Two roller chains carry a lift's carriage at one end and its counterweight at the other. Each chain end needs an anchor that joins it to an M16 threaded hole and lets us level the two chains.

Work from the chain's last pin. It is 8.28 mm thick, and the outer link plates it passes through stand 25.55 apart on the inside. The next link's plates begin 14.9 above the pin. The face with the M16 hole lies 70 below the pin, its thread is 40 deep, and an M16 lock nut 14.8 high sits on the face. Allow at least 10 mm of adjustment each way, in steps of 1 mm or finer.

If the carriage jams and one chain has failed, a single anchor sees 9 kN. It works in a dusty column. 480 a year.

One turned piece can be both eye and adjusting screw. The head is a 25 mm round, which slips between link plates 25.55 apart, with an 8.4 cross hole for the pin. It ends 12 above the pin, so the next link's plates clear it by 2.9.

Below the head runs an M16 shank 70 long. At the middle setting 28 mm of it is in the hole. Ten millimetres out leaves 18 engaged, and ten in makes 38, still within the 40 of thread. The pin fits every half turn, which is 1 mm.

The weakest section is the 13 mm thread relief under the head: 9,000 / 133 = 68 MPa. 42CrMo4 leaves a wide margin for a part that a person may stand near, and for the notch effect of the thread. The anchor is turned, threaded, cross drilled and blackened.

The model, in OpenSCAD:

```openscad
// Chain anchor.

$fn = 96;

LEAD = 1.5;  // lead-in chamfer
EYE_D = 25;
EYE_L = 40;
EYE_TOP = 12;
EYE_THREAD = 16;
EYE_THREAD_L = 70;
EYE_RELIEF = 13;
EYE_RELIEF_L = 4;
EYE_HOLE = 8.4;
EYE_BASE = EYE_TOP - EYE_L;
eps = 0.1;

// A rod from z0 to z1, chamfered at the bottom and, if wanted, at the top.
module rod(d, z0, z1, top = true) {
    rotate_extrude()
        polygon([
            [0, z0],
            [d / 2 - LEAD, z0],
            [d / 2, z0 + LEAD],
            if (top) [d / 2, z1 - LEAD],
            [top ? d / 2 - LEAD : d / 2, z1],
            [0, z1]
        ]);
}

difference() {
    union() {
        rod(EYE_THREAD, EYE_BASE - EYE_THREAD_L, EYE_BASE - EYE_RELIEF_L, top = false);
        rod(EYE_D, EYE_BASE, EYE_TOP);
        // thread relief
        translate([0, 0, EYE_BASE - EYE_RELIEF_L - eps])
            cylinder(d = EYE_RELIEF, h = EYE_RELIEF_L + 2 * eps);
    }
    rotate([0, 90, 0])
        cylinder(d = EYE_HOLE, h = EYE_D + 2 * eps, center = true);
}
```
